A robot joint's wires pass through a hollow motor shaft that turns at about 5,000 rpm. Something must keep them off it.

Distances run rearward from the front seat's closed end.
- Front seat: Ø12.1 mm, 4 mm long, in a part that turns slowly with the joint. A lip of 11 mm bore closes it.
- Spinning shaft: 14 mm bore, from 4.8 to 101 mm.
- Rear guide: a still acetal bush, Ø12.2 mm from 102 to 105.5 mm, ending in a lip of 10.5 mm bore. The guarding part turns in it by half a turn each way.
- Wires: a bundle of up to 6 mm that twists and rubs inside.
- Surroundings: 0 to 40 °C, dry.
- Quantity: 3,000 a year.

The wires need the widest smooth passage that still clears the shaft. The front seat sets the outside at 12 mm, which leaves 1 mm all round to the spinning 14 mm bore. A 0.5 mm wall then gives an 11 mm bore, level with the front lip, so the wires meet no step there. A thicker wall would stand inside the lip and offer them an edge.

Drawn stainless tube comes in this thin wall, is smooth inside and does not rust where the wires rub. It only needs sawing and deburring, inside and out: the bore is level with the front lip, so a burr there would reach the wires. The length is 105 mm, which leaves 0.5 mm before the rear lip, so the tube cannot jam between its two ends. Both cut ends lie behind lips, so they stay plain: no flare, thread or groove. The front end is bonded into its seat and the rear end turns freely in the bush.

The model, in CadQuery:

```python
"""Cable tube 17. Its z runs forward: the front seat's closed end is at z = 45, and the tube's rear end at z = -60."""

import cadquery as cq

LEAD = 0.5  # for this tube, the gap before the rear lip
SHIELD_T = 10
ENCODER_L = 12
BUSH_LIP = 1.5
TUBE_WALL, TUBE_LIP = 0.5, 1

gear_l = 32
flange_t = 7
stack_l = 14
coil_l = 3
tube_d = 12
brake_l = 14
hub_t = 7

tube_bore = tube_d - 2 * TUBE_WALL
can_l = stack_l + 2 * coil_l + 6
shield_z = -can_l - SHIELD_T
brake_z = shield_z - brake_l
rear_z = brake_z - ENCODER_L
output_z = flange_t + gear_l
hub_z = output_z + hub_t

z0, z1 = rear_z + BUSH_LIP + LEAD, hub_z - TUBE_LIP

result = (
    cq.Workplane("XY", origin=(0, 0, z0))
    .circle(tube_d / 2)
    .circle(tube_bore / 2)
    .extrude(z1 - z0)
)
```
